Two cable couplings sit on top of a robot's moving link, where parts and tools can fall on them. This part holds and covers them. Sizes are from the middle of its four supports, along the link toward the elbow.

- Supports: round posts, 20 mm across, with level tops at 60 mm either way along the link and 28 mm to each side. An M6 screw goes down through each.
- Couplings: 82 mm long over their ends, 30 mm high and 34 deep, each with two M3 holes 48 mm apart, one above the other. Leads up to 27 mm thick leave both ends along the link.
- The elbow's housing begins at 206 mm.
- The couplings must be reachable by hand from one side.
- Load: a 50 N tug on a lead, and the link's swinging.
- Yearly quantity: 100.

Cover, wall and floor can be one folded sheet. A C of 3 mm DC01, 240 mm long, 104 wide and 108 high, stands on the posts. Its closed side carries the couplings, and the open side lets a hand in.

The couplings are screwed into M3 threads cut in the wall itself. Three millimetres gives six turns, enough for a 50 N tug.

They are set 90 mm apart along the link and 30 mm apart in height. Side by side at one height, the leads of one would run into the other. The sheet reaches 150 mm toward the elbow but only 90 the other way, so it also covers the leads' bend on the elbow's side.

The roof lies over the post screws, so it has four 14 mm holes through which they are dropped and tightened. This is done before the couplings go on: each coupling stands over one of the two screws on the closed side, and must come off again before that screw can be reached. The roof's and floor's free corners are rounded 10 mm.

The model, in build123d:

```python
"""Canopy."""

import math
from dataclasses import dataclass
from build123d import *

UP = (0, 0, 1)
DOWN = (0, 0, -1)
REAR = (1, 0, 0)
FAR = (0, 1, 0)
CUT = Mode.SUBTRACT
PITCH = {3: 0.5, 4: 0.7, 5: 0.8, 6: 1, 8: 1.25, 10: 1.5, 12: 1.75, 16: 2, 20: 2.5}
CLEARANCE = {3: 3.4, 4: 4.5, 5: 5.5, 6: 6.6, 8: 9, 10: 11, 12: 13.5, 16: 17.5, 20: 22}
HEAD = {3: 5.5, 4: 7, 5: 8.5, 6: 10, 8: 13, 10: 16, 12: 18, 16: 24, 20: 30}
COUNTERBORE = {5: 10, 6: 11, 8: 15, 10: 18, 12: 20, 16: 26}


@dataclass
class Holes:
    """A row of like holes: their mouths, the way out of the metal, and their size."""
    at: list
    out: tuple
    d: float
    depth: float
    through: bool = True
    pitch: float = 0
    reamed: bool = False
    sink: tuple = (0, 0)

    def seats(self, lift=0):
        """Where the screws' heads bear, z along the screw."""
        return [Plane(Vector(p) + Vector(self.out) * (lift - self.sink[1]), z_dir=self.out).location for p in self.at]

    def threads(self):
        return [{"male": False, "d": self.d, "pitch": self.pitch, "from": list(p), "to": list(Vector(p) - Vector(self.out) * self.depth)} for p in self.at]


def clear(m, at, out, depth, sunk=0):
    return Holes(at, out, CLEARANCE[m], depth, sink=(COUNTERBORE[m], sunk) if sunk else (0, 0))


def tapped(m, at, out, depth, through=False, pitch=None):
    return Holes(at, out, m, depth, through, pitch or PITCH[m])


def reamed(d, at, out, depth, through=False):
    return Holes(at, out, d, depth, through, reamed=True)


def polar(r, *angles):
    return [(r * math.cos(math.radians(a)), r * math.sin(math.radians(a))) for a in angles]


def grid(us, vs):
    return [(u, v) for u in us for v in vs]


def both(v, middle=0):
    return (middle - v, middle + v)


def on_z(z, spots):
    return [(x, y, z) for x, y in spots]


def on_y(y, spots):
    return [(x, y, z) for x, z in spots]


FIRST_LINK = 700


@dataclass(frozen=True)
class Tube:
    d: float
    length: float
    wall: float
    neck: float  # diameter of the pockets' floor
    bore: float
    spigot: float
    pocket: float
    bolt_r: float
    screw: int

    @property
    def spots(self):
        """Four screws in each of the four pockets."""
        return polar(self.bolt_r, *(90 * k + a for k in range(4) for a in POCKET_ANGLES))

    @property
    def pin(self):
        return polar(self.bolt_r, 45)

    def holes(self, end):
        z, out = ((0, DOWN), (self.length, UP))[end]
        return clear(self.screw, on_z(z, self.spots), out, TUBE_FLANGE + SEAT_PAD + 1), reamed(PIN_D, on_z(z, self.pin), out, PIN_L / 2 + 3)

    def screw_seats(self, end):
        z, out = ((TUBE_FLANGE, UP), (self.length - TUBE_FLANGE, DOWN))[end]
        return clear(self.screw, on_z(z, self.spots), out, TUBE_FLANGE)

    def stub_holes(self, x, z, way=1):
        return (tapped(self.screw, [(x, way * u, z + v) for u, v in self.spots], (way, 0, 0), 18), reamed(PIN_D, [(x, u, z + v) for u, v in self.pin], (way, 0, 0), PIN_L / 2 + 3))

    @property
    def seat_cuts(self):
        """The flats behind a flange on which the heads bear: across the pocket from, to, and their height over the axis."""
        (u1, v1), (u2, v2), r = *polar(self.bolt_r, *POCKET_ANGLES[2:]), HEAD[self.screw] / 2 + 0.3
        return [(-v1 - r, v1 + r, u1 - r), (v2 - r, v2 + r, u2 - r), (-v2 - r, -v2 + r, u2 - r)]


POCKET_ANGLES = (-30, -10, 10, 30)
TUBE_FLANGE = 15
SEAT_PAD = 1.5
PIN_D = 8
PIN_L = 20
FIRST_START = 190
FIRST_END = 140
FIRST_TUBE = Tube(156, FIRST_LINK - FIRST_START - FIRST_END, 14, 114, 94, 106, 95, 66, 10)
POST_SPOTS = grid(both(28), both(60, FIRST_TUBE.length / 2))
CANOPY_X, CANOPY_Y, CANOPY_H, CANOPY_T = (-90, 150), 52, 108, 3
CANOPY_SPOTS = [(z - FIRST_TUBE.length / 2, y) for y, z in POST_SPOTS]
JUNCTION_SPOTS = ((-25, 40), (65, 70))
JUNCTION_SCREWS = both(24)
CANOPY_HOLES = (clear(6, on_z(CANOPY_T, CANOPY_SPOTS), UP, CANOPY_T), Holes(on_z(CANOPY_H, CANOPY_SPOTS), UP, 14, CANOPY_T),
                tapped(3, on_y(CANOPY_T - CANOPY_Y, [(x, z + s) for x, z in JUNCTION_SPOTS for s in JUNCTION_SCREWS]), FAR, CANOPY_T, True))


def outline(points, plane=Plane.XY):
    """A closed outline; a point's third figure rounds that corner."""
    with BuildSketch(plane) as sketch:
        Polygon(*(p[:2] for p in points), align=None)
        for p in points:
            if len(p) > 2 and p[2]:
                fillet(sketch.vertices().sort_by_distance((*p[:2], 0))[0], p[2])
    return sketch.sketch


def drill(*rows):
    """Cuts rows of holes; a blind thread has its core hole three pitches deeper."""
    for row in rows:
        steps = [(row.d, row.depth), row.sink]
        if row.pitch and not row.through:
            steps.append((row.d - row.pitch, row.depth + 3 * row.pitch))
        with Locations(*(Plane(p, z_dir=row.out) for p in row.at)):
            for d, depth in steps:
                if d:
                    Cylinder(d / 2, depth, align=(Align.CENTER, Align.CENTER, Align.MAX), mode=CUT)


def folded(points, t, plane):
    """The section of a sheet folded along its outer points, inner radius t."""
    ways = [(Vector(*b) - Vector(*a)).normalized() for a, b in zip(points, points[1:])]
    side = math.copysign(t, ways[0].cross(ways[1]).Z)
    normals = [Vector(-w.Y, w.X) * side for w in ways]
    inner = [Vector(*p) + n for p, n in zip(points, [normals[0], *((a + b) / (1 + a.dot(b) / t ** 2) for a, b in zip(normals, normals[1:])), normals[-1]])]
    corners = range(1, len(points) - 1)
    return outline([(*p, 2 * t) if k in corners else p for k, p in enumerate(points)] + [(p.X, p.Y, t) if k in corners else (p.X, p.Y) for k, p in enumerate(inner)][::-1], plane)


def way(frame, direction):
    return [round(v, 4) for v in (frame * Pos(*direction)).position - frame.position]


with BuildPart() as canopy:
    section = folded([(CANOPY_Y, 0), (-CANOPY_Y, 0), (-CANOPY_Y, CANOPY_H), (CANOPY_Y, CANOPY_H)], CANOPY_T, Plane.YZ.offset(CANOPY_X[0]))
    extrude(section, CANOPY_X[1] - CANOPY_X[0], dir=REAR)
    fillet(canopy.edges().filter_by(Axis.Z).group_by(Axis.Y)[-1], 10)
    drill(*CANOPY_HOLES)

result = canopy.part
```
